A sewer camera has two pairs of LEDs on its front, one above and one below the lens. Each pair sits in a pocket that needs a clear, watertight cover. Measure from the camera's axis on the block's front face.

- Pocket: an oblong 42 x 18 mm with round ends, centred 43 mm up. Its mouth has a rebate for a 1.5 mm O-ring, 2.1 mm deep and 1.05 mm wide.
- LEDs 12 mm either side of the middle; their lenses end 3.1 mm below the face.
- In the pocket's middle a 5.5 mm post ends 3 mm below the face, with an M2.5 thread.
- Block face: 66 mm wide, top edge at 55 mm, corners 14 mm.
- The camera's own front plate takes the face below 31 mm in the middle 43 mm of width, and below 37 mm outside that. This edge is rounded 3.2 mm at its lower corners and 2.6 mm at its upper ones.
- The block swings on an axis 22 mm behind the face; nothing may reach beyond 61 mm from that axis.
- 0.5 bar from inside or outside, sewage, knocks against pipe walls.
- 400 a year.

Knocks rule out glass and acrylic, so the cover is clear polycarbonate. At 400 a year I mill it from sheet and leave the mould unbought.

There is one thread in the middle of the pocket, so one screw must do. Half a bar acts out to the rebate's wall, since the O-ring pushes on the cover too, and on those 800 mm² it is only 40 N. A single screw can't squeeze a face seal evenly, though, so the cover seals on its side. A tongue 3 mm long, 0.1 mm smaller all round than the pocket, reaches through the O-ring and rests on the post. A lead-in at its end keeps the ring from being cut. The screw is a sealing one, fitted without thread locker, which would craze the plastic.

The plate is 3 mm thick and covers the face left free by the front plate, with 0.1 mm off the shared edge. Over the LEDs it rises to 4 mm, with a shallow 14 mm dish in front of each. The cutter leaves the plastic matt, so the dishes and the tongue's end behind them are polished clear. Its top corner passes 60 mm from the swing axis.

The part in CadQuery (millimetres):

```python
"""Lamp cover."""

import cadquery as cq

SCREWS = {1.6: (0.35, 1.8, 3, 1.5), 2: (0.4, 2.4, 3.8, 1.5), 2.5: (0.45, 2.9, 4.5, 2), 3: (0.5, 3.4, 5.5, 2.5),
          4: (0.7, 4.5, 7, 3), 5: (0.8, 5.5, 8.5, 4), 6: (1, 6.6, 10, 5), 8: (1.25, 9, 13, 6), 10: (1.5, 11, 16, 8)}
RAMP_L, RAMP_ANGLE = 1, 30  # lead-in on edges that an O-ring passes
TONGUE, TONGUE_PLAY = 3, 0.1  # the cover reaches into its pocket, through an O-ring in a rebate
LENS_X = 33
LENS_Z = 55
LENS_CORNER = 14
FACE_T = 4
FACE_Z = 37
POD_Z = 43
POD_X = 21.5
POD_EDGE = 31
LED_X = 12
POD_W = 18
LAMP_EYE = (14, 0.5)


def tongue(length, inset=0):
    """Reaches down from z = 0 through an O-ring, with a lead-in at its end."""
    width = POD_W - 2 * inset
    straight = length - RAMP_L
    spigot = cq.Workplane("XY").slot2D(2 * LED_X + width, width).extrude(-straight)
    lead_in = (
        cq.Workplane("XY", origin=(0, 0, -straight))
        .slot2D(2 * LED_X + width, width)
        .extrude(-RAMP_L, taper=RAMP_ANGLE)
    )
    return spigot.union(lead_in)


def lens_outline(height, inset=0):
    return (
        cq.Workplane("XY")
        .rect(2 * (LENS_X - inset), 2 * (LENS_Z - inset))
        .extrude(height)
        .edges("|Z")
        .fillet(LENS_CORNER - inset)
    )


def pod_outline(height, grow=0):
    """What a lamp cover takes of the lens block's face."""
    x, edge, step = POD_X + grow, POD_EDGE - grow, FACE_Z - grow
    return (
        cq.Workplane("XY")
        .polyline([(-x, edge), (x, edge), (x, step), (40, step), (40, 60), (-40, 60), (-40, step), (-x, step)])
        .close()
        .extrude(height)
        .edges("|Z and <Y")
        .fillet(3.2 + grow)
        .edges("|Z")
        .edges(cq.selectors.BoxSelector((-x - 0.5, step - 0.5, -1), (x + 0.5, step + 0.5, height + 1)))
        .fillet(2.6 - grow)
    )


def make_lamp_cover():
    plate = lens_outline(FACE_T - 1, 0.5).intersect(pod_outline(FACE_T - 1, -0.1))
    raised = (
        cq.Workplane("XY", origin=(0, POD_Z - 0.3, 0))
        .rect(2 * POD_X - 1, 22)
        .extrude(FACE_T)
        .edges("|Z")
        .fillet(9)
    )
    return (
        plate.union(raised)
        .union(tongue(TONGUE, TONGUE_PLAY).translate((0, POD_Z, 0)))
        .faces(">Z")
        .workplane(origin=(0, POD_Z, FACE_T))
        .hole(SCREWS[2.5][1])
        .pushPoints([(LED_X, 0), (-LED_X, 0)])
        .circle(LAMP_EYE[0] / 2)
        .cutBlind(-LAMP_EYE[1])
    )


result = make_lamp_cover()
```
